- Fixed upper contact of one load-switch pole, on which a pair of moving blades closes. It also carries the arc chute.
- Datum: heights are above the switch shaft's axis, depths from the pole's middle plane.
- Busbar: 40 mm high, centred at 163, its rear face 5 mm in front of the plane. It has 9 mm holes at 153 and 173.
- Blades: 30 mm wide, upright when closed, tips at 90. They swing in sideways. The pair stands 8.2 mm apart when free and must be spread to 10 mm. Each blade then presses with 81 N.
- Arc chute: its 4 mm foot lies 5 mm behind the plane, with 5.6 mm holes at 112 and 128.
- Duty: 630 A, 25 kA for 1 s, closing on 63 kA peak, 1,000 operations with arcs, in SF6.
- Number: 5,400 a year.

The blades have to find this contact at speed, grip it and leave it again 1,000 times. It is a straight copper tongue, 30 × 115 mm, laser cut from 10 mm plate. Its edges are then milled round and the whole is silver plated for a low contact resistance.

- **Thickness:** 10 mm spreads the free pair by 0.9 mm a side, which loads the blades' springs. It also gives the busbar's M8 screws a full 10 mm of thread.
- **Edges:** a 4 mm radius on both faces leaves a nose only 2 mm thick. This enters the 8.2 mm gap easily and wedges the blades apart.
- **Length:** it starts 68 mm above the shaft, so the blades overlap it by 22 mm. It ends level with the busbar's top at 183.
- **Current:** 630 A / 286 mm² = 2.2 A/mm², and 2.7 beside the chute's M5 holes.
- **Threads:** two M8 and two M5 go right through. Busbar and chute are screwed on from opposite sides, without loose nuts.

The model, in CadQuery:

```python
"""Upper contact."""

import cadquery as cq

PORT_Z = 1248
SHAFT_Z = 1085
BUSBAR, CONTACT_T, CONTACT_W, CONTACT_R = (828, 40, 8), 10, 30, 68
LEAD_R = 4
BUS_SCREW_V = (-10, 10)
CHUTE_SCREW_V = (112, 128)

UPPER_TAPS = {8: [(0, PORT_Z - SHAFT_Z + v) for v in BUS_SCREW_V], 5: [(0, v) for v in CHUTE_SCREW_V]}
height = PORT_Z - SHAFT_Z + BUSBAR[1] / 2 - CONTACT_R

contact = (
    cq.Workplane("XY", origin=(0, 0, CONTACT_R))
    .box(CONTACT_W, CONTACT_T, height, centered=(True, True, False))
    .edges("|Y")
    .fillet(5)
    .faces("<Y or >Y")
    .edges()
    .fillet(LEAD_R)
)
for d, centres in UPPER_TAPS.items():
    contact = contact.cut(
        cq.Workplane("XZ").pushPoints(centres).circle(d / 2).extrude(CONTACT_T, both=True)
    )

result = contact
```
